- Closes the front of a greased gear housing and leads seven thin wires (1.2 each) past the gears.
- Datum: where the brush axis crosses the centre plane. x to the left, z up, depth rearward from the brush axis.
- Housing front: 18 ahead of the axis, 70 wide, 52 high, corners 2.
- Three M3 screws at x 0, z 20.5 and x ±29, z -21. They also hold a nose piece in front.
- Wire hole: 10.4 across, at x -17.5, z 17.5, through a bulkhead from 23.5 to 34 behind the axis. The motor's face, 42 across, stands at 34.
- The motor's gear turns about the line x 0, z 0, radius 12.1.
- The brush shaft, 12 across, runs along the brush axis. Its gear, radius 12.1 too, sits at x 7.5 to 24.
- Four M4 cap screws hold the motor, at x ±11.3, z ±11.3. Their heads, 7 across, stand 4 high on the bulkhead's front.
- Bearing caps, 44 across on the brush axis, lie on both side faces and overhang the front by 4. The cover must come off with them in place.
- Grease, warmth; no load beyond the screws.
- 200 a year.

A thin plate with a long tube on it would need a mould or a glued joint. Printed in PA12 it is one piece, and the nylon stands grease.

The plate covers the housing's 70 x 52 mm front and is 1.5 mm thick, since the nose piece clamps it all round the edge. Three 3.4 mm holes pass the shared screws.

The tube is 51 mm long, with a 10 mm outside and an 8 mm bore. It crosses the gear room and enters the bulkhead's hole with 0.2 mm clearance a side, so the wires never meet gears or grease. It stops 1 mm short of the motor's face and passes the motor's gear 7.6 mm away, the brush shaft 6.5 mm and the nearest motor screw's head only 0.25 mm. That head stands still, so a touch there does no harm, but the tube can't grow thicker. Its tip has a 0.3 mm chamfer to find the hole.

The bearing caps' rims stand beside the plate's edges. There each side is relieved by 0.5 mm, so a printed edge slides in and out between them.

The part in build123d (millimetres):

```python
"""Gear cover. Keeps the grease from the nose; its tube takes the leads past the gears

The origin is the middle of the housing's front, 18 ahead of the brush axis: x to the left, y up, z forward.
"""

from build123d import *

CLEAR = {3: 3.4, 4: 4.5, 5: 5.5, 6: 6.4, 10: 10.3}
HEAD_W = 70
HEAD_H = 52
HEAD_CORNER = 2
HEAD_FRONT = 18
MOTOR_FACE = 34
WIRE_WAY = (-17.5, 17.5)
WIRE_TUBE = (8, 10)
COVER_T = 1.5
NOSE_SCREWS = [(0, 20.5), (29, -21), (-29, -21)]
LID_D = 44
LID_RELIEF = 0.5  # in the sides of gear cover and nose, which go in between the bearing caps' rims
DOWN = (Align.CENTER, Align.CENTER, Align.MAX)


def seat(at, z_dir, x_dir=None):
    """A place whose z points along z_dir."""
    return Plane(at, x_dir=x_dir, z_dir=z_dir).location


HEAD_SIDES = [seat((s * HEAD_W / 2, 0, 0), (s, 0, 0), (0, 1, 0)) for s in (1, -1)]

with BuildPart() as cover:
    with BuildSketch():
        RectangleRounded(HEAD_W, HEAD_H, HEAD_CORNER)
        with Locations(*NOSE_SCREWS):
            Circle(CLEAR[3] / 2, mode=Mode.SUBTRACT)
    extrude(amount=COVER_T)
    with Locations(WIRE_WAY):
        Cylinder(WIRE_TUBE[1] / 2, HEAD_FRONT + MOTOR_FACE - 1, align=DOWN)
        Hole(WIRE_TUBE[0] / 2)
    with Locations((0, 0, -HEAD_FRONT)), Locations(*HEAD_SIDES):
        Hole(LID_D / 2 + LID_RELIEF, LID_RELIEF)
    chamfer(cover.edges().group_by(Axis.Z)[0].sort_by(SortBy.RADIUS)[-1], 0.3)

result = cover.part
```
